- Last gear of a robot's wheel drive; it turns the wheel's axle.
- Datum: the face of the axle's ball bearing (685, 5 x 11 x 5 mm), z along the axle away from it.
- Driven by a PA6 pinion: 12 teeth, module 0.7, 20°, profile shift +0.3, from z 8.1 to 13.8, at a centre distance of 18.55 mm. The ratio must be 41:12.
- On the pinion's axis a larger gear of 13.6 mm tip radius turns between z 4.6 and 8.1.
- Steel axle: 5 mm, knurled, full diameter up to z 13.2.
- A bush flange faces the gear at z 14.1. The case leaves a radius of 15.1 mm.
- Torque 0.18 N m rated, 0.5 N m peak, at 93 rpm, in grease.
- 400,000 a year, two in each robot.

Acetal runs well against the PA6 pinion, and at this number moulded teeth need no cutting. The gear has 41 teeth, shifted by -0.3 to match the pinion, and a 5 mm face. At peak torque the tooth force is 0.5 N m / 14.35 mm = 34.8 N. With a form factor of 0.35 that is 34.8 / (5 × 0.7 × 0.35) = 28.4 MPa.

A long hub reaches back to 0.1 mm from the bearing and keeps the gear in its place. It has to pass the larger gear, which comes within 18.55 - 13.6 = 4.9 mm of the axis, so its radius stays at 4.3 mm or less. Its end narrows to 3.4 mm, so it can touch only the bearing's inner ring.

The bore is 4.94 mm for a press fit, with a straight land of 7.5 mm, of which the axle fills 6.8 mm. From there it widens by 2° toward the bearing, where the axle enters. A recess in one face thins the web to 2.4 mm, to limit sink.

CAD program (CadQuery, mm):

```python
"""Axle gear. The bearing's face, the brief's datum, lies at z = 0.3 here."""

from math import acos, cos, degrees, pi, radians, sin, tan
import cadquery as cq


def polar(r, angle):
    return r * cos(radians(angle)), r * sin(radians(angle))


PRESS = 0.06  # steel in a moulded hole
SHIFT, BACKLASH = 0.3, 0.09  # in modules
STAGES = ((0.5, 50), (0.6, 44), (0.7, 41))
LEVELS = ((2.1, 4.6), (4.9, 8.4), (8.9, 13.9))


def involute(plane, module, teeth, shift):
    """A 20 degree spur gear with a tooth on +x."""
    pressure, pitch = radians(20), module * teeth / 2
    base, tip, root = pitch * cos(pressure), pitch + module * (1 + shift), pitch - module * (1.25 - shift)
    roll = lambda a: tan(a) - a
    half = lambda r: degrees((pi / 2 + 2 * shift * tan(pressure) - BACKLASH) / teeth + roll(pressure) - roll(acos(min(base / r, 1))))
    start = base if base > root + 0.1 else root
    flank = (start + tip) / 2
    sketch = plane.moveTo(*polar(root, -half(root)))
    for k in range(teeth):
        middle = 360 / teeth * k
        if k:
            sketch = sketch.lineTo(*polar(root, middle - half(root)))
        if start > root:
            sketch = sketch.lineTo(*polar(start, middle - half(start)))
        sketch = (
            sketch.threePointArc(polar(flank, middle - half(flank)), polar(tip, middle - half(tip)))
            .lineTo(*polar(tip, middle + half(tip)))
            .threePointArc(polar(flank, middle + half(flank)), polar(start, middle + half(start)))
        )
        if start > root:
            sketch = sketch.lineTo(*polar(root, middle + half(root)))
    return sketch.close()


def turned(corners):
    """A profile in r and z, revolved about the z axis."""
    return cq.Workplane("XZ").polyline(corners).close().revolve(360, (0, 0, 0), (0, 1, 0))


def seat(d, z0, z1, land=2.9):
    """A bore that grips on a straight land at its floor z1, and widens toward its mouth."""
    start = z1 + (land if z0 > z1 else -land)
    return turned([(0, z0), (d / 2 + abs(z0 - start) * tan(radians(2)), z0), (d / 2, start), (d / 2, z1), (0, z1)])


low, high = LEVELS[2]
draw = 2.6 * tan(radians(3))

gear = involute(cq.Workplane("XY", origin=(0, 0, low)), *STAGES[2], -SHIFT).extrude(high - low)
gear = gear.cut(turned([(4.6, low), (11.2, low), (11.2 - draw, low + 2.6), (4.6 + draw, low + 2.6)]))
gear = gear.union(turned([(0, 0.4), (3.4, 0.4), (4.1, 1.4), (4.3, low + 0.1), (4.3, high), (3.4, high + 0.3), (0, high + 0.3)]))
gear = gear.cut(seat(5 - PRESS, 0.4, high + 0.3, 7.5))

result = gear
```
